At the top of a model excavator's lower boom sits a short detachable head, a narrow box with one of these plates on each side, twenty a year. Taking the main pivot as origin, with x along the boom and y toward its back, the plate carries a 10 mm bush there and a 5 mm cylinder pin at (−42.5, −66.5); two steel eyes of 14 mm diameter, belonging to the lower boom, lie in the plate's own plane at (−51, 6) and (−70.5, −47), and a 3 mm steel plate that pins to them is fixed on the outside. Cover plates of 1.5 mm steel close the box along its back and front edges. The cylinder can push with 1,250 N, shared by both plates, and the shop joins steel with a torch.

The two plates share the cylinder's 1,250 N, so each side takes 625 N. In 2 mm mild steel the 5 mm hole sees 625 / (5 × 2) = 63 MPa of bearing pressure. The eye round it is 15 mm across, and its net section carries 31 MPa. Both are well under the 235 MPa yield.

The edge toward the lower boom is straight and passes 1 mm from its eyes, so the head slides into place beside them. The front edge is hollow, with a 51.5 mm radius, so one rolled cover plate can follow it between pivot and cylinder.

Round the bush the plate widens to 23 mm. Its hole is 10.05 mm, which leaves a gap for silver braze. The part is laser-cut and the bush seat reamed in a jig. The cylinder pin's hole is reamed through both plates after brazing, because the heat can shift them.

CAD program (CadQuery, mm):

```python
"""Head side. The origin is the lower boom's foot pin, x runs along the boom and z toward its back; the main pivot is at x = 327, z = 0."""

import cadquery as cq

SHEET = 1.5  # thickness of the cover plates
PLATE = 2  # thickness of this plate
SEAM = 0.05  # gap that solder or glue fills round a seat
BOOM_L = 327
MAIN_PIN = 6
EYE_PIN = 5
BUSHES = {8: 14, 6: 10, 5: 8}  # outside of a bush, by its pin
HEAD_BACK = [(287.5, 14), (BOOM_L, 11.5)]
HEAD_FRONT = [(329, -10), (303, -39), (291.3, -69.5)]
HEAD_FRONT_R = 50
ADJUST_ROD = (284.5, -66.5)  # rod pin of the adjusting cylinder
HEEL = (270.5, -67.5)


def corner(x, z):
    """Selects the edge through the plate at this corner."""
    return cq.selectors.NearestToPointSelector((x, 0, z))


def disc(d, point):
    return cq.Workplane("XZ").moveTo(*point).circle(d / 2).extrude(PLATE / 2, both=True)


side = (
    cq.Workplane("XZ")
    .polyline([*HEAD_BACK, *HEAD_FRONT, (283, -73.8), HEEL, (261.5, -56.5)])
    .close()
    .extrude(PLATE / 2, both=True)
    .edges(corner(*HEAD_FRONT[1]))
    .fillet(HEAD_FRONT_R + SHEET)
    .edges(corner(*HEEL))
    .fillet(3)
    .union(disc(23, (BOOM_L, 0)))
    .union(disc(15, ADJUST_ROD))
    .cut(disc(BUSHES[MAIN_PIN] + SEAM, (BOOM_L, 0)))
    .cut(disc(EYE_PIN, ADJUST_ROD))
)

result = side
```
